- Clamps an encoder wheel and the inner rings of two rear bearings on a spindle shaft, which turns at up to 14,000 rpm.
- Shaft thread M50 × 1.5. From the wheel's rear face, the datum, the shaft reaches 18 rearward; the nut must end before that.
- A fixed encoder head stands round the first 2 mm behind the datum, at radius 32.7.
- Axial load: 0.64 kN from springs, and up to 2.0 kN more from air.
- It must not work loose, and must come off again for service.
- After running in, the shaft's balance is corrected here from the rear, without taking anything apart.
- Enclosed and dry. 300 a year.

The encoder head sets the outside: 64 across leaves it 0.7 mm. That gives a 7 mm wall over the thread. With 14 mm of length the nut has about nine turns of thread and ends 4 mm short of the shaft's end. A load of 2.6 kN is small for that, so locking and balance shape the rest.

It is turned from 42CrMo4. The clamping face is ground square to the thread, since a tilted face would bend the shaft.

Three M6 screws, 120 degrees apart, lock the thread from outside. Bare steel would bruise the shaft's thread, so that the nut might not come off again. Each screw therefore presses on a brass pad, 4.8 mm across and 1.5 mm thick, which passes through the screw's thread. With a screw M6 × 5 they take 6.5 mm of the 7 mm wall; an M6 × 6 would stand 0.5 mm out of the rim. Three blind 6 mm holes between them take a spanner. Both sets are evenly spaced, so they cause no imbalance of their own.

Six M3 threads in the rear face take small set screws for trimming. They sit at radius 28.5, midway between thread and rim, and can be reached from behind.

CAD program (OpenSCAD, mm):

```openscad
// Rear locknut. Z points rearward; the datum, the wheel's rear face, lies at Z = 552.

$fn = 96;

eps = 0.01;

function spaced(count, first = 0) = [for (k = [0 : count - 1]) first + k * 360 / count];

M3 = 3;
M6 = 6;
NUT_Z = 552;
NUT_END = 566;
NUT_R = 32;
BORE_R = 25;
CHAMFER = 1;
RIM_HOLES_Z = 559;
TRIM_R = 28.5;

// Each mouth of a pattern, with Z pointing out of the metal.
module rim_places(angles)
    for (a = angles)
        rotate([0, 0, a]) translate([NUT_R, 0, RIM_HOLES_Z]) rotate([0, 90, 0]) children();

module rear_places(angles)
    for (a = angles)
        rotate([0, 0, a]) translate([TRIM_R, 0, NUT_END]) children();

// Blind holes end in the drill's point.
module drill(d, depth, thread_d = 0, thread_depth = 0) {
    rotate_extrude()
        polygon([
            [0, eps],
            [d / 2, eps],
            [d / 2, -depth],
            [0, -depth - d / 2 * tan(31)]
        ]);
    if (thread_d > 0)
        translate([0, 0, -thread_depth])
            cylinder(d = thread_d, h = thread_depth + eps);
}

module nut()
    rotate_extrude()
        polygon([
            [BORE_R, NUT_Z],
            [NUT_R - CHAMFER, NUT_Z],
            [NUT_R, NUT_Z + CHAMFER],
            [NUT_R, NUT_END - CHAMFER],
            [NUT_R - CHAMFER, NUT_END],
            [BORE_R, NUT_END]
        ]);

difference() {
    nut();

    // locking screws M6 x 5, each on a brass pad 4.8 across and 1.5 thick
    rim_places(spaced(3)) drill(5, 12, M6, 9.5);

    // spanner
    rim_places(spaced(3, 60)) drill(6, 3.5);

    // trim
    rear_places(spaced(6, 30)) drill(2.5, 8, M3, 6);
}
```
